One pin a year carries the rear suspension beam of a test rover, which rocks 25° each way on a pair of taper roller bearings with a 30 mm bore. From the beam's middle plane, the bearings and their seals reach 25.9 mm to each side and the beam, with a 38 mm hole for the pin, 30 mm; toward the body, the supporting bracket lies from 39 to 55 mm with a 24 mm hole, and 32 mm is free behind it. An end plate on the outer side must clamp the bearings' inner rings, and the pin sees 892 N m of bending, 1.84 kN along its axis and 1.1 kN across it.

The pin is overhung, and bending rules it. At the root of the 30 mm bearing seat, 25.9 mm out, the 1.1 kN brings the 892 N m to 920 N m, which gives 32 M / πd³ = 347 MPa. 6061 aluminium would yield, so I turn it from 42CrMo4 at 30 HRC.

A 56 mm collar seats on the bracket, and an M20 × 1.5 thread pulls it tight. There the 1.1 kN acts 39 mm out and brings the bending to 935 N m. A clamp of 935 / 0.028 = 33 kN would only just stop the collar from rolling over its rim. To keep its whole face shut, from 24 to 56 mm, the load must stay within (28² + 12²) / (4 × 28) = 8.3 mm of the axis, so the clamp must exceed 935 / 0.0083 N + 1.84 kN, about 115 kN. That is about 470 MPa in the 17.7 mm undercut behind the thread. The steel bears it, with the twist of tightening, but there is little room for more, and it takes a full-height nut of class 8, not a thin one. Under the nut goes a hardened washer, 37 mm across and 4 mm thick. Round the 24 mm hole it presses on the aluminium bracket with 4 × 115 kN / π(37² − 24²) = 185 MPa, which 6061-T6 bears; the bare nut would sink in.

The 24 mm spigot centres the pin in the bracket. A 36 mm shoulder meets the inner bearing and keeps the collar 1 mm clear of the beam. The seat ends 0.5 mm short of the outer bearing's face, so that the end plate, on four M5 screws, presses on the bearings and not on the pin.

The part in CadQuery (millimetres):

```python
"""Rear centre pin."""

import math
import cadquery as cq

PITCH = 0.8  # M5, ISO 261
DRILL_POINT, LEAD = 140, 0.5  # LEAD: chamfer on spigot, collar and bearing seat
CENTRE_BEARING = (30, 55, 13)
BEAM_W = 60  # the beam's width
STACK = 51.8  # over the pair of bearings
COLLAR = 56  # the pin's collar
PIVOT_SHOULDER = 36
PIVOT_SPIGOT = 24
PIVOT_PCD = 19
BRACKET_Y = -55
BRACKET_T = 16

BRACKET_FACE, SPIGOT_END = BRACKET_Y + BRACKET_T, BRACKET_Y + 4

d, w, spigot, neck = CENTRE_BEARING[0] - 0.02, STACK / 2, PIVOT_SPIGOT - 0.02, -BEAM_W / 2 - 1
bottom, top = BRACKET_Y - 29, w - 0.5

# half section: (radius, z)
profile = [
    (0, bottom),
    (10 - 1.2, bottom),
    (10, bottom + 1.2),
    (10, SPIGOT_END - 3),
    (17.7 / 2, SPIGOT_END - 3),
    (17.7 / 2, SPIGOT_END),
    (spigot / 2 - LEAD, SPIGOT_END),
    (spigot / 2, SPIGOT_END + LEAD),
    (spigot / 2, BRACKET_FACE),
    (COLLAR / 2 - LEAD, BRACKET_FACE),
    (COLLAR / 2, BRACKET_FACE + LEAD),
    (COLLAR / 2, neck - 3),
    (COLLAR / 2 - 3, neck),
    (PIVOT_SHOULDER / 2, neck),
    (PIVOT_SHOULDER / 2, -w),
    (d / 2, -w),
    (d / 2, top - LEAD),
    (d / 2 - LEAD, top),
    (0, top),
]
pin = cq.Workplane("XZ").polyline(profile).close().revolve(360, (0, 0, 0), (0, 1, 0))

# Blind M5 threads, drilled two pitches deeper.
m, depth = 5, 8
drill_r, drill_depth = (m - PITCH) / 2, depth + 2 * PITCH
tip = drill_r / math.tan(math.radians(DRILL_POINT / 2))
tapped = (
    cq.Workplane("XZ")
    .polyline([
        (0, 0),
        (m / 2, 0),
        (m / 2, -depth),
        (drill_r, -depth),
        (drill_r, -drill_depth),
        (0, -drill_depth - tip),
    ])
    .close()
    .revolve(360, (0, 0, 0), (0, 1, 0))
)
for k in range(4):
    angle = math.radians(45 + 90 * k)
    pin = pin.cut(tapped.translate((PIVOT_PCD / 2 * math.cos(angle), PIVOT_PCD / 2 * math.sin(angle), top)))

result = pin
```
